Grease must stay in, and spatter out, where a needle bearing's 42 mm bore opens on the outside of a robot wrist. The flat face around the bore is 72 mm in diameter, with four M5 threads 11 mm deep on a 54 mm circle. A retaining washer of 34 mm diameter turns in the middle of the bore and stands 3 mm out of the face; the cover must never touch it. The cover should add little weight and leave nothing for the torch's cable to catch on. Production is 150 wrists a year.

Only the turning washer shapes this cover. I turn it from aluminium 6061-T6, which is light and needs no paint, and sink a recess of 37 mm diameter, 4 mm deep, into its inner side. That keeps 1 mm ahead of the washer and 1.5 mm around it.

The disc is 7 mm thick, so 3 mm of metal remains over the recess. The full thickness outside it also lets the M5 heads sink flush, and the cable finds no edge to hook. The countersinks end about 3 mm from both the rim and the recess. At 72 mm diameter the disc matches the face it sits on, and the flat ring outside the recess presses metal to metal all round the bore.

The part in CadQuery (millimetres):

```python
"""Pole cap."""

import cadquery as cq

EDGE = 0.5
CLEAR = 5.5  # M5
SUNK_HEAD = 11.2  # ISO 10642

POLE_D = 72
CAP_SCREWS = (54, 4, 45)  # bolt circle, count, start angle
POLE_CAP_T, POLE_CAP_ROOM = 7, (37, 4)

screws_d, screws_count, screws_start = CAP_SCREWS

result = (
    cq.Workplane("XY")
    .circle(POLE_D / 2)
    .extrude(POLE_CAP_T)
    .faces("<Z")
    .workplane()
    .hole(*POLE_CAP_ROOM)
    .faces("<Z or >Z")
    .edges()
    .chamfer(EDGE)
    .faces(">Z")
    .workplane()
    .polarArray(screws_d / 2, screws_start, 360, screws_count)
    .cskHole(CLEAR, SUNK_HEAD + 0.2, 90)
)
```
